A drone's nose has a large lift-off hatch, flush with a curved deck. This piece supports and seals the rear half of the opening.

- Deck and hatch are 1.5 mm sheet with a 0.5 mm gap between them.
- Datum: the middle of the opening's rear edge. The edge runs through these points (mm outboard, mm forward), mirrored on the other side: (0, 0), (52, 9), (84, 42), (106, 85), (134, 130), (155, 176), (160, 244), (158, 324).
- A like piece carries the front half. The two meet half-way along the edge on each side, about 310 mm forward of the datum.
- One M3 screw a side, near (85, 44) on the edge and 17 mm inside it along the skin. A cup in the hatch ends 3.2 mm below the outer surface and must land on this piece.
- The seal is foam tape, 6 × 3 mm, to be squeezed by about 30%.
- Air suction lifts each screw with about 15 N.
- Outdoors, up to 45 °C, with dust and light rain.
- 60 a year.

The ledge must follow a double-curved deck and carry two screw bosses square to it. Printing it in PA12 powder needs no tool, which suits 60 a year.

It laps 10 mm under the deck for the bond and reaches 10 mm into the opening. The tape's bed lies 3.6 mm below the outer surface. Under a 1.5 mm hatch that leaves 2.1 mm for 3 mm tape, a squeeze of 0.9 mm. A lip along the inner edge rises to 1.7 mm below the surface, so a hatch that is pressed in stops after 0.2 mm and can't crush the tape. The walls are 1.5 mm.

Each half stops 0.2 mm short of half-way, which leaves a 0.4 mm glue line where they meet. Left open, that slit would run right through the tape's bed on each side, and rain that runs along the groove would drip in. So the deck's adhesive fills both slits to their full depth when the ledges are bonded in, and is wiped level with the bed before the tape goes on.

Each boss is 10 mm across and 9 mm long, with its face 3.2 mm down to meet the cup. A 4 mm hole, 7.6 mm deep, takes an M3 heat-set insert. Since the screw stands 17 mm in and the ledge ends at 10 mm, a cone set 3 mm toward the edge ties the boss to the ledge.

The part in FreeCAD (millimetres):

```python
"""Nose sill rear.

x runs to the left, y aft and z up. The middle of the opening's rear edge, the brief's datum, lies at (0, -6, 463).
"""

import math

import FreeCAD as App
import Part
from FreeCAD import Vector

BOND = 0.2  # glue line against a shell
POD_WALL = 1.5
CHORD_Z = 408  # the wing's chord plane, and the chine from the wing aft
CHINE_KNEE, CHINE_SLOPE, CHINE_R = -70, 8.7, 400
DECK_LEAN = 17
POD_ROWS = [  # y, half width, belly, top, fullness above and below the chine
    (-680, 8, 310, 320, 2, 2),
    (-678, 23, 302, 331, 2.1, 2.2),
    (-672, 44, 290, 347, 2.1, 2.3),
    (-658, 69, 276, 370, 2.2, 2.5),
    (-630, 98, 260, 399, 2.3, 2.8),
    (-585, 126, 247, 426, 2.4, 3.3),
    (-500, 152, 237, 449, 2.5, 4),
    (-400, 165, 233, 461, 2.6, 4.6),
    (-250, 173, 232, 463, 2.6, 5),
    (-100, 175, 232, 462, 2.6, 5),
    (60, 175, 232, 464, 2.8, 5),
    (220, 173, 233, 460, 2.8, 5),
    (370, 162, 233, 450, 2.7, 5),
    (460, 140, 245, 444, 2.6, 4.4),
    (545, 106, 268, 438, 2.5, 4),
    (622, 68, 290, 431, 2.4, 4),
]
NOSE_HATCH_FRONT = [(0, -619), (58, -610), (96, -592), (120, -570)]  # its left half from above: the front edge, down to the sharp corner
NOSE_HATCH_SIDE = [(137, -505), (150, -425), (158, -330), (160, -250), (155, -182), (134, -136), (106, -91)]
NOSE_HATCH_END = [(84, -48), (52, -15), (0, -6)]
HATCH_SCREW = (0.87, 17)  # share of the hatch's edge from its front, and distance from that edge
CUP_H = 3.2
SILL, SILL_T = 10, 1.5  # a sill's lap under the deck and under the hatch, and its wall
GASKET, GASKET_SQUEEZE = (6, 3), 0.9


def spline(points):
    curve = Part.BSplineCurve()
    curve.interpolate(Points=points, Parameters=[float(i) for i in range(len(points))])
    return curve.toShape()


def evened(rows, count):
    """Rows at even steps, on curves that pass through the given ones and never overshoot them."""
    steps = [math.hypot(b[0] - a[0], 2 * (b[1] - a[1])) for a, b in zip(rows, rows[1:])]
    rates = [[(v - u) / h for u, v in zip(a, b)] for a, b, h in zip(rows, rows[1:], steps)]
    slopes = [rates[0], *([2 * p * q / (p + q) if p * q > 0 else 0 for p, q in zip(a, b)] for a, b in zip(rates, rates[1:])), rates[-1]]
    out = []
    for i in range(count):
        s, k = i * sum(steps) / (count - 1), 0
        while k < len(steps) - 1 and s > steps[k]:
            s, k = s - steps[k], k + 1
        t, h = s / steps[k], steps[k]
        out.append([(1 + 2 * t) * (1 - t) ** 2 * a + t * (1 - t) ** 2 * h * p + t * t * (3 - 2 * t) * b + t * t * (t - 1) * h * q
                    for a, b, p, q in zip(rows[k], rows[k + 1], slopes[k], slopes[k + 1])])
    return out


def chine_z(y):
    """The chine rises straight from the nose and rounds into the wing's chord plane."""
    slope = math.radians(CHINE_SLOPE)
    level_from = CHINE_KNEE + CHINE_R * math.tan(slope / 2)
    if y < level_from - CHINE_R * math.sin(slope):
        return CHORD_Z - (CHINE_KNEE - y) * math.tan(slope)
    return CHORD_Z - CHINE_R + math.sqrt(CHINE_R ** 2 - max(level_from - y, 0) ** 2)


def bulged(turn, full):
    """A point of the unit superellipse, so many degrees up from its widest line."""
    c, s = math.cos(math.radians(turn)), math.sin(math.radians(turn))
    k = (abs(c) ** full + abs(s) ** full) ** (-1 / full)
    return k * c, k * s


FINE_POD_ROWS = evened(POD_ROWS, 900)


def pod_row(y):
    k = next(i for i, row in enumerate(FINE_POD_ROWS) if row[0] >= y)
    a, b = FINE_POD_ROWS[k - 1], FINE_POD_ROWS[k]
    return [u + (v - u) * (y - a[0]) / (b[0] - a[0]) for u, v in zip(a, b)]


def pod_point(row, turn):
    """On the deck: turn is 0 at the left chine and 90 on the centreline."""
    y, half, _, top, full, _ = row
    high = top - chine_z(y)
    out, rise = bulged(turn, full)
    return Vector((half - math.tan(math.radians(DECK_LEAN)) * abs(high) * rise) * out, y, chine_z(y) + high * rise)


def on_deck(x, y):
    """The point of the deck over a point of the plan, and the outward normal there."""
    row = pod_row(y)
    low, high = 0, 180
    while high - low > 1e-6:
        turn = (low + high) / 2
        low, high = (turn, high) if pod_point(row, turn).x > x else (low, turn)
    round_it = pod_point(row, low + 0.2) - pod_point(row, low - 0.2)
    along = pod_point(pod_row(y + 2), low) - pod_point(pod_row(y - 2), low)
    return pod_point(row, low), along.cross(round_it).normalize()


def nose_hatch_runs():
    """Its front edge, and the edge round its sides and back; they meet in the two corners."""
    runs = []
    for half in (NOSE_HATCH_FRONT[::-1], NOSE_HATCH_FRONT[-1:] + NOSE_HATCH_SIDE + NOSE_HATCH_END):
        curve = Part.BSplineCurve()
        curve.interpolate([Vector(x, y, 0) for x, y in half] + [Vector(-x, y, 0) for x, y in half[-2::-1]])
        runs.append(curve.toShape())
    return runs


HATCH_FRONT, HATCH_SIDE = nose_hatch_runs()
HATCH_LENGTH = (HATCH_FRONT.Length + HATCH_SIDE.Length) / 2  # of the left half


def round_hatch(share):
    """A point of the opening's edge and the way inward there, which turns gradually round a corner. Shares up to 1 run down the left side, and from 1 back up the right."""
    def point(share):
        return HATCH_SIDE.valueAt(HATCH_SIDE.getParameterByLength(share * HATCH_LENGTH - HATCH_FRONT.Length / 2))

    step = 1.5 * SILL / HATCH_LENGTH
    way = (point(share + step) - point(share - step)).normalize()
    return point(share), Vector(-way.y, way.x, 0)


def by_hatch(share, inward):
    """The point of the deck so far inside the opening's edge, measured along the skin, and the outward normal there."""
    at, way = round_hatch(share)
    origin, normal = on_deck(at.x, at.y)
    along = Vector(way.y, -way.x, (way.x * normal.y - way.y * normal.x) / normal.z).normalize()
    point = origin + normal.cross(along) * inward
    return on_deck(point.x, point.y)


def inside_hatch(share, inward):
    """The left and the right placement on a hatch so far from its edge; x runs along the edge and y inward."""
    places = []
    step = SILL / HATCH_LENGTH
    for at in (share, 2 - share):
        before, after = by_hatch(at - step, 0)[0], by_hatch(at + step, 0)[0]
        origin, normal = by_hatch(at, inward)
        x_dir = normal.cross(after - before).cross(normal).normalize()
        places.append(App.Placement(origin, App.Rotation(x_dir, normal.cross(x_dir), normal, "ZXY")))
    return places


GASKET_BED = POD_WALL + GASKET[1] - GASKET_SQUEEZE


def along_hatch(section, start, end):
    """A section of (way inward, depth under the outside), led along an opening's edge."""
    count = round(80 * (end - start))
    rings = []
    for k in range(count + 1):
        spots = {inward: by_hatch(start + (end - start) * k / count, inward) for inward in dict(section)}
        rings.append([spots[inward][0] - spots[inward][1] * depth for inward, depth in section])
    for k in (0, -1):  # flat ends
        base = rings[k][0]
        normal = (rings[k][1] - base).cross(rings[k][-1] - base).normalize()
        rings[k] = [corner - normal * (corner - base).dot(normal) for corner in rings[k]]
    rails = [spline(list(corners)) for corners in zip(*rings)]
    sides = [Part.makeRuledSurface(a, b) for a, b in zip(rails, rails[1:] + rails[:1])]
    ends = [Part.Face(Part.makePolygon(rings[k] + rings[k][:1])) for k in (0, -1)]
    return Part.makeSolid(Part.makeShell(sides + ends))


top, bed, lip = POD_WALL + BOND, GASKET_BED, SILL - SILL_T
section = [(-SILL, top), (0, top), (0, bed), (lip, bed), (lip, top), (SILL, top), (SILL, bed + SILL_T), (-2, bed + SILL_T), (-4, top + SILL_T), (-SILL, top + SILL_T)]
reach = 0.5 - BOND / HATCH_LENGTH  # leaves a glue line to the front half, which must be filled to seal the tape's bed
ledge = along_hatch(section, 1 - reach, 1 + reach)

bosses, holes = [], []
for place in inside_hatch(*HATCH_SCREW):
    seat = (place * App.Placement(Vector(0, 0, -CUP_H), App.Rotation())).toMatrix()
    bosses.append(Part.makeCylinder(5, 9, Vector(0, 0, -9)).transformed(seat))
    bosses.append(Part.makeCone(1.5, 7.8, 7.9, Vector(0, -3, -9)).transformed(seat))
    holes.append(Part.makeCylinder(2, 7.6, Vector(0, 0, -7.6)).transformed(seat))  # M3 heat-set insert

for boss in bosses:
    ledge = ledge.fuse(boss).removeSplitter()
for hole in holes:
    ledge = ledge.cut(hole)

result = ledge.removeSplitter()
Part.show(result)
```
